Design a small holder for a 12 mm panel push button; a robot has two, so four are needed a year. One sits on the flat side of a 15 mm wide post, the other on the side of a rail, where the button hangs below the rail's lower edge. Both mounts have a pair of M4 threads 14 mm apart. The button's centre lies 17 mm from the line through that pair. On the post this line is the middle of its width; on the rail it is 6 mm above the edge. Behind the holder, a contact block of 16 mm diameter screws onto the button's 12 mm long threaded neck and needs at least 8 mm of thread. Expect a thumb's push of 50 N, indoors.

One flat plate can serve both mounts, because the threads and the button's offset are the same. It is laser-cut from 3 mm 5052 sheet, 35 × 24 mm with 3 mm corners, and needs no bending.

The button's hole is 12.2 mm, and two 4.5 mm holes take the screws. At 17 mm offset, the contact block clears the post by 1.5 mm and the rail by 3 mm.

The thickness is a balance. It leaves 9 mm of the button's neck for the contact block. A push of 50 N acts at most 11 mm from the support, at the rail's edge, which gives 550 N mm on a 24 × 3 mm section, or 15 MPa.

CAD program (build123d, mm):

```python
"""Button plate."""

from collections import namedtuple
from build123d import *

UP = (0, 0, 1)
Thread = namedtuple("Thread", "pitch clear head key sink_d")
METRIC = {
    2.5: Thread(0.45, 2.9, 4.5, 2, 5.2),
    3: Thread(0.5, 3.4, 5.5, 2.5, 6.2),
    4: Thread(0.7, 4.5, 7, 3, 7.8),
    5: Thread(0.8, 5.5, 8.5, 4, 9.5),
    6: Thread(1, 6.6, 10, 5, 11),
    8: Thread(1.25, 9, 13, 6, 14),
}
POST_W = 15
BUTTON_D = 12
BUTTON_PLATE_T = 3
BUTTON_REACH = 17
BUTTON_PITCH = 14


def pattern(out, level, spots=((0, 0),)):
    """Seats on a face square to an axis, at that level; spots hold the other two of x, y, z."""
    axis = [abs(v) for v in out].index(1)
    return [Plane((*spot[:axis], level, *spot[axis:]), z_dir=out).location for spot in spots]


def grid(firsts, seconds):
    return [(a, b) for a in firsts for b in seconds]


def pair(offset):
    return -offset, offset


BUTTON_SCREWS = pattern(UP, BUTTON_PLATE_T, grid([BUTTON_REACH], pair(BUTTON_PITCH / 2)))


def turned(profile, seats=(Pos(),), mode=Mode.ADD):
    """A revolve of (diameter, z) points about each seat's z."""
    with BuildSketch(Plane.XZ) as section:
        with BuildLine():
            Polyline([(d / 2, z) for d, z in profile], close=True)
        make_face()
    solid = revolve(section.sketch, Axis.Z, mode=Mode.PRIVATE)
    with Locations(*seats):
        add(solid, mode=mode)


def hole(seats, d, depth, lead=0):
    mouth = [(d + 2 * lead, 0), (d, -lead)] if lead else [(d, 0)]
    turned([(0, 0), *mouth, (d, -depth), (0, -depth)], seats, Mode.SUBTRACT)


def clear(seats, m, depth):
    hole(seats, METRIC[m].clear, depth)


def window(us, vs, radius, mode=Mode.SUBTRACT):
    """A rounded rectangle in the open sketch."""
    with Locations((sum(us) / 2, sum(vs) / 2)):
        RectangleRounded(abs(us[1] - us[0]), abs(vs[1] - vs[0]), radius, mode=mode)


with BuildPart() as plate:
    with BuildSketch():
        window((-10.5, BUTTON_REACH + POST_W / 2), pair(12), 3, Mode.ADD)
    extrude(amount=BUTTON_PLATE_T)
    hole(pattern(UP, BUTTON_PLATE_T), BUTTON_D + 0.2, BUTTON_PLATE_T)
    clear(BUTTON_SCREWS, 4, BUTTON_PLATE_T)

result = plate.part
```
